This shaft takes a belt pulley's turn to the reducer that bends a robot's wrist, at up to 5,600 rpm and 0.52 N·m peak. Along it, from the wrist's centre, come the reducer's input hub with its 8 mm bore from 21 to 29 mm, ball bearings of 8 mm bore at 31 to 37 and 44 to 50 mm with a loose spacer between, and the pulley, bored 8.02 mm, from 50 to 67 mm. The hub's bore has a flat 3.52 mm from the axis, from 21 to 27.5 mm, and the pulley has a set screw at 53.2 mm; both must come off again. An M4 screw's head would pass into either bore, so it bears on a 2 mm web at the hub's end, with a 4.5 mm hole, and on a 1.21 mm steel disc over the pulley's end, with a 4.2 mm hole. The first bearing's inner ring may be touched up to 11.5 mm diameter. Grease surrounds the hub's end. The yearly need is 1,200.

The torque is small: 0.52 N·m stresses an 8 mm shaft by only a few MPa in shear, so the bearings' bore sets the diameter. I turn it from 12 mm C45 bar and grind the seats, 8.005 mm under the bearings and 7.99 mm under the hub, which has to slide.

One collar, 11 mm across and 2 mm wide, stands between hub and first bearing. An M4 screw in each end clamps against it: hub from one side; pulley, inner rings and spacer from the other. The shaft runs from 21.2 to 66.8 mm, 0.2 mm short at both ends, so the screws pull on the parts and not on the shaft.

Flats milled 3.5 mm from the axis carry the torque at both ends. They stop before the bearing seats.

The part in FreeCAD (millimetres):

```python
"""Bend shaft."""

import FreeCAD as App
import Part
from FreeCAD import Vector

PITCH, CORE = 0.7, 3.3  # M4


def stepped(d, low, high, edges):
    """One step of the shaft, with a lead-in on every edge that stands out."""
    rod = Part.makeCylinder(d / 2, high - low, Vector(0, 0, low))
    rims = [e for e in rod.Edges if isinstance(e.Curve, Part.Circle)
            and any(abs(e.CenterOfMass.z - z) < 1e-6 for z in edges)]
    return rod.makeChamfer(d / 25, rims)


def tapped(level, way, m, depth):
    """A tapped hole from its mouth at level, going in along way."""
    mouth, core, deep = Vector(0, 0, level), CORE / 2, depth + 2 * PITCH
    thread = Part.makeCylinder(m / 2, depth, mouth, way)
    drill = Part.makeCylinder(core, deep, mouth, way)
    tip = Part.makeCone(core, 0, 0.6 * core, mouth + way * deep, way)
    return thread.multiFuse([drill, tip]).removeSplitter()


def flat(low, high):
    """A flat face along the shaft."""
    return Part.makeBox(1, 10, high - low, Vector(FLAT_AT, -5, low))


FLAT_AT = 3.5
BEND_BEARINGS = (31, 44)
PULLEY_END = 67
SHAFT_END, SEAT, HUB_SEAT = PULLEY_END - 0.2, 8.005, 7.99
BEND_START, BEND_FLATS = 21.2, [(18, 28), (51, 68)]
SHAFT_THREAD = tapped(SHAFT_END, Vector(0, 0, -1), 4, 8.5)  # end screw
BEND_HUB_THREAD = tapped(BEND_START, Vector(0, 0, 1), 4, 9)  # wave generator screw

hub = stepped(HUB_SEAT, BEND_START, 29, [BEND_START])
collar = stepped(11, 29, BEND_BEARINGS[0], [29, BEND_BEARINGS[0]])
seat = stepped(SEAT, BEND_BEARINGS[0], SHAFT_END, [SHAFT_END])
piece = hub.multiFuse([collar, seat]).removeSplitter()

cuts = [SHAFT_THREAD, BEND_HUB_THREAD, *[flat(low, high) for low, high in BEND_FLATS]]
for tool in cuts:
    piece = piece.cut(tool)

result = piece
Part.show(result)
```
